Four slipping clutches protect a robot's joints, and I want one friction plate for all of them: six a robot, 6,000 a year.

In every clutch the plate sits on an 8 mm steel shaft with a flat 3 mm from its axis. It must turn with the shaft and slide along it, while disc springs, 16 mm outside, press it against a gear that is free to turn.

There are two kinds of gear. One is acetal, with flat friction rings from 8.2 to 12.6 mm and from 19 to 24 mm diameter, gripped between two plates; it slips at 2 N·m, so each plate passes 1 N·m. The other is brass, with a 10 mm bore and a 17.5 mm root circle, and passes about 0.55 N·m to its plate. It drives an acetal wheel, whose teeth come within 9.15 mm of the brass gear's axis and end 0.5 mm short of the plate's face.

The clutches run dry and slip only now and then. The faces must not cut the acetal.

The plate is a washer with a D-shaped hole, and the only real questions are its diameter, its thickness and its edges. Laser-cut sheet settles the shape without a tool.

At 24 mm across it covers the acetal gear's outer ring fully. That ring has the longest lever, so it gives the most torque for a given spring force. The brass gear is covered as well, which lets one plate serve all four clutches. There the plate laps almost 3 mm over the driven wheel's teeth and clears them by 0.5 mm, so it must be flat.

The hole is 8.2 mm with its flat 3.1 from the axis: 0.1 clear all round, enough to slide under the springs. The play in turning isn't small: with the shaft pushed across the hole, the flat has a gap of 0.2 mm to close, which takes about 4.5° each way. Friction on the plates' backs hides this under light loads, but the acetal gear's joint can show it when a heavier load reverses. The flat's corner then has a lever of about 2.4 mm, so 1 N·m presses on it with some 420 N. I take 2 mm sheet to spread that; the corner may still bed in slightly, which a life test should show.

Galvanised steel needs no further coating. The plates are tumbled after cutting, so no burr scores the acetal.

The model, in FreeCAD:

```python
"""Clutch plate. For an 8 mm shaft with a flat; the same in all four clutches."""

import FreeCAD as App
import Part
from FreeCAD import Vector

SHEET = 2
B688 = (8, 16, 5, 10.6)
SHAFT_FLAT = 3
CLUTCH_D = 24


def slab(x0, x1, y0, y1, z0, z1):
    return Part.makeBox(x1 - x0, y1 - y0, z1 - z0, Vector(x0, y0, z0))


plate = Part.makeCylinder(CLUTCH_D / 2, SHEET)
shaft = Part.makeCylinder((B688[0] + 0.2) / 2, SHEET)
shaft = shaft.cut(slab(SHAFT_FLAT + 0.1, 9, -9, 9, 0, SHEET))
plate = plate.cut(shaft).removeSplitter()

result = plate
Part.show(result)
```
